- Guides the tail of a wafer-transfer rod inside a closed stainless tube. One sits at each end of the magnet that moves the rod.
- Tube: bore 25.6 mm; the stroke is 491 mm. On assembly the slider also passes a flange bore of 26 mm.
- Rod tail: M12, 66 mm long from its shoulder. The magnet stack on it is Ø23 × 46 mm, and must be held endwise and kept off the tube.
- With the arm fully out, the rod rests on a bush. The rear slider, which meets the tube first, is 214 mm behind the bush's edge, and the wafer's paddle 623 mm in front.
- Load there: rod 11.4 N at 211 mm and payload 5 N at 623 mm, so (11.4 × 211 + 5 × 623) / 214 = 26 N.
- Gas from the tube's closed end must get past.
- High vacuum, no grease, bake at 120 °C.
- 40 a year.

PEEK slides on stainless steel without grease, gives off little gas and stands the 120 °C bake. The slider is turned and bored in one holding, so its thread and outside run true.

- **Outside 25.3 mm.** The 0.3 mm of play is a compromise. The tail can rise 0.15 mm, which lowers the paddle by 0.15 × 623 / 214 = 0.4 mm; more play would add droop. The ring gap still leaves about 12 mm² for gas to pass.
- **Magnet kept clear.** The slider stands 1.15 mm proud of the Ø23 mm magnet all round, so the magnet cannot rub on the tube.
- **Threaded M12 right through.** The two sliders also serve as the nuts that clamp the magnet, so no other fastener is needed on the tail.
- **Length 10 mm.** Two sliders and the 46 mm magnet fill the 66 mm tail. The pressure is only 26 / (25.3 × 9) = 0.11 MPa.

Three 3 mm holes run through it on a Ø19 mm circle. Alone they would vent nothing: they lie 8 to 11 mm from the axis, and the magnet, with its 12.2 mm bore and Ø23 mm outside, covers their ends. The tube's gas would still pass by the ring gap, but the air between the magnet's bore and the tail's thread could only seep out, which would slow the pump-down. So a slot 1 mm wide and 1 mm deep leads from the thread to one of the holes, whose far end is open. Each face has such a slot, as the two sliders turn opposite faces to the magnet, and either can then go on either way round. The other two holes are open at their far ends too, and shut no air in.

The model, in build123d:

```python
"""Rod slider."""

import math
from build123d import *

def sin(angle):
    return math.sin(math.radians(angle))


def cos(angle):
    return math.cos(math.radians(angle))


def polar(r, angle):
    return (r * cos(angle), r * sin(angle))


def circle_of(d, count, start=0):
    return [polar(d / 2, start + 360 * k / count) for k in range(count)]


ARM_TUBE_D = 28.6
ARM_TUBE_WALL = 1.5
ARM_TAIL_D = 12
ARM_BUSH_L = 10
CENTRE = ((0, 0),)
CUT = Mode.SUBTRACT


def sketch_plane(axis, level):
    """The sketch's coordinates are (y, z) along "x", (x, z) along "y" and (x, y) along "z"; axis may be a plane."""
    if isinstance(axis, Plane):
        return axis.offset(level), axis.z_dir
    return {"x": (Plane.YZ.offset(level), (1, 0, 0)), "y": (Plane.XZ.offset(-level), (0, 1, 0)), "z": (Plane.XY.offset(level), (0, 0, 1))}[axis]


def boss(d, start, end, at=CENTRE, axis="z", mode=Mode.ADD, bore=0):
    plane, way = sketch_plane(axis, start)
    with BuildSketch(plane) as sketch:
        with Locations(*at):
            Circle(d / 2)
            if bore:
                Circle(bore / 2, mode=CUT)
    extrude(sketch.sketch, amount=end - start, dir=way, mode=mode)


def holes(d, start, end, at=CENTRE, axis="z"):
    boss(d, start, end, at, axis, CUT)


def turned(profile, mode=Mode.ADD, at=Location()):
    """A profile of (radius, z), revolved about the z axis of at."""
    frame = Plane(at)
    with BuildSketch(Plane(frame.origin, frame.x_dir, -frame.y_dir)) as sketch:
        Polygon(*profile, align=None)
    revolve(sketch.sketch, Axis(frame.origin, frame.z_dir), mode=mode)


def disc(d, start, end, bore=0, edge=0.5):
    """A turned disc or ring with broken outer edges."""
    r = d / 2
    turned([(bore / 2, start), (r - edge, start), (r, start + edge), (r, end - edge), (r - edge, end), (bore / 2, end)])


with BuildPart() as piece:
    disc(ARM_TUBE_D - 2 * ARM_TUBE_WALL - 0.3, 0, ARM_BUSH_L, ARM_TAIL_D)
    holes(3, 0, ARM_BUSH_L, circle_of(19, 3))  # vents; the magnet covers one end of each
    with Locations(*[(19 / 4, 0, z) for z in (0.5, ARM_BUSH_L - 0.5)]):
        Box(19 / 2, 1, 1, mode=CUT)  # a slot in each face, from the thread to the first hole, vents the magnet's bore

result = piece.part
```
